Background: a double-acting gripper cylinder whose rod has only one short bush, so the piston must also steady the rod's lower end. Datum: the upper stop face, z 0, with the rod above.
- Bore 16 mm, polished hard-anodised aluminium; flat floor at z −9. Travel 4 mm between floor and upper stop.
- The upper stop is a steel face with a 6.2 mm hole.
- Rod 5.97 mm in diameter, ending at z −1.5, with an M3 thread. A countersunk M3 × 8 screw comes from below; its head may not touch the floor.
- Air at up to 8 bar enters at the bore wall through 0.7 mm passages at z −0.15 and −8.55, and must get behind the piston at either stop. The upper passage opens into a flute in the bore wall, 0.4 mm deep, that runs down to z −1.54; the piston's seal must stay below it.
- Seals: O-ring 13 × 1.5 to the bore, O-ring 3 × 1 at the screw.
- Side load up to 90 N, greased; stop force 160 N.
- Yearly need: 3,000.

Because the rim is a bearing, I turn the piston from phosphor bronze, which runs well on greased anodising. It is 15.93 mm in diameter, 0.07 mm under the bore. The two lands beside the seal groove have 1.6 mm of full width, so 90 N spreads over 25 mm², or 3.5 MPa.

Height is settled by the stops: 9 − 4 = 5 mm. Of that, 0.4 mm on each face is a raised ring 10 mm in diameter. The ring takes the stop and leaves a gap round it, so air gets behind the piston at once.

The groove floor is 13.5 mm in diameter, which squeezes the 1.5 mm cord by about 0.25 mm. The groove lies 0.2 mm below mid-height, so at the upper stop its top edge is at z −1.7, 0.16 mm below the flute. The rod sits in a recess 1.5 mm deep that centres it. Below, the countersink sinks the screw head, and a small gland under it holds the O-ring that keeps the two chambers apart.

The model, in OpenSCAD:

```openscad
// Piston. Its greased rim is the rod's second bearing. A raised ring on each face is the stop, and lets the air in round it.
//
// Z is zero at the piston's lower face here; its upper face, at 5, meets the stop face that is the brief's datum.

$fn = 96;

LEAD_IN = 0.3;
BORE = 16;
ROD_D = 6;
PISTON_PLAY = 0.07;
PISTON_D = BORE - PISTON_PLAY;
PISTON_H = 5;
PISTON_STOP_D = 10;
PISTON_STOP_H = 0.4;
ROD_SEAT = 1.5;
PISTON_HOLE = 3.2;
PISTON_SINK = 6.9;
SEAL_GROOVE_D = 13.5;
SEAL_GROOVE_W = 2;
SEAL_Z = 2.3;
SCREW_GLAND_D = 5;
SCREW_GLAND_DEPTH = 2.4;
eps = 0.01;

// A cylinder with both rims chamfered.
module chamfered_cylinder(d, h, c) {
    hull() {
        cylinder(d = d - 2 * c, h = h);
        translate([0, 0, c])
            cylinder(d = d, h = h - 2 * c);
    }
}

module seal_groove() {
    rotate_extrude()
        translate([SEAL_GROOVE_D / 2, SEAL_Z - SEAL_GROOVE_W / 2])
            square([BORE / 2, SEAL_GROOVE_W]);
}

module rod_seat() {
    translate([0, 0, PISTON_H - ROD_SEAT])
        cylinder(d = ROD_D, h = ROD_SEAT + eps);
    // 45 degree lead-in at the mouth
    translate([0, 0, PISTON_H - LEAD_IN - eps])
        cylinder(r1 = ROD_D / 2 - eps, r2 = ROD_D / 2 + LEAD_IN + eps, h = LEAD_IN + 2 * eps);
}

module screw_hole() {
    translate([0, 0, -eps]) {
        cylinder(d = PISTON_HOLE, h = PISTON_H + 2 * eps);
        // 90 degree countersink
        cylinder(r1 = PISTON_SINK / 2 + eps, r2 = PISTON_HOLE / 2,
                 h = (PISTON_SINK - PISTON_HOLE) / 2 + eps);
        cylinder(d = SCREW_GLAND_D, h = SCREW_GLAND_DEPTH + eps);
    }
}

module piston() {
    difference() {
        union() {
            translate([0, 0, PISTON_STOP_H])
                chamfered_cylinder(PISTON_D, PISTON_H - 2 * PISTON_STOP_H, LEAD_IN);
            cylinder(d = PISTON_STOP_D, h = PISTON_H);
        }
        seal_groove();
        rod_seat();
        screw_hole();
    }
}

piston();
```
